In the sloping desk of a machine's control cabinet, a hydraulic valve and its two hoses sit in a pocket that is open to the rear, and this piece closes one side of it, so that leaking oil cannot reach the electrical devices beside it. Measured forward and up from the corner where the underside of the pocket's floor meets the cabinet's back wall, that underside runs level for 118.5 mm and then rises to the desk at (163.7, 78.3), while the roof's underside runs level at 60 mm up for 70 mm and then rises to the desk at (101.4, 114.3). Floor and roof are 1.5 mm steel sheet, 72 mm wide, the desk's underside slopes at 30°, one of the two cheeks also carries a 52 x 12 mm cable-tie bridge on its outer face, and 400 cheeks are needed a year.

The cheek has to make an oil-tight end to a bent floor and roof, but it holds no pressure, because the pocket is open at the rear. A flat piece of 1.5 mm DC01 is enough, and it matches the thickness of the pocket's floor and roof.

Its outline follows the floor and roof but stands 2 mm beyond their outer faces. That ledge takes a fillet seam from outside, where the torch has room; a flush edge would leave only a corner to melt down. The front edge slopes at 30° to lie against the desk, and the rear edge is upright against the cabinet's wall, so these joints close without filler strips.

Laser cutting gives the six-sided outline, about 165 x 118 mm, without a tool. With no bends or holes, the same piece fits either side of the pocket. It is powder coated together with the cabinet.

The model, in FreeCAD:

```python
"""Pocket cheek.

Y points to the rear and Z up. The corner where the underside of the pocket's floor
meets the cabinet's back wall lies at y = -1.5, z = 640.
"""

import math
import FreeCAD as App
import Part
from FreeCAD import Vector

RIGHT = Vector(1, 0, 0)
SHEET = 1.5  # covers and cabinet
CABINET_D = 187
DESK_Z = 708
DESK_SLOPE = 30
DESK_T = 2
POCKET_FLOOR = (24, 640)
POCKET_ROOF = (96, 700)
DESK = App.Placement(Vector(0, -CABINET_D, DESK_Z), App.Rotation(RIGHT, DESK_SLOPE))

DESK_RISE = math.tan(math.radians(DESK_SLOPE))


def pocket_line(along, z):
    """(y, z) of a wall that leaves the desk squarely, and runs level to the cabinet's back."""
    _, y, top = DESK.multVec(Vector(0, along, -DESK_T))
    return [(y, top), (y + (top - z) * DESK_RISE, z), (-SHEET, z)]


points = pocket_line(*[v - 2 for v in POCKET_FLOOR]) + pocket_line(*[v + SHEET + 2 for v in POCKET_ROOF])[::-1]
outline = Part.makePolygon([Vector(0, y, z) for y, z in points + points[:1]])
piece = Part.Face(outline).extrude(RIGHT * SHEET)

result = piece
Part.show(result)
```
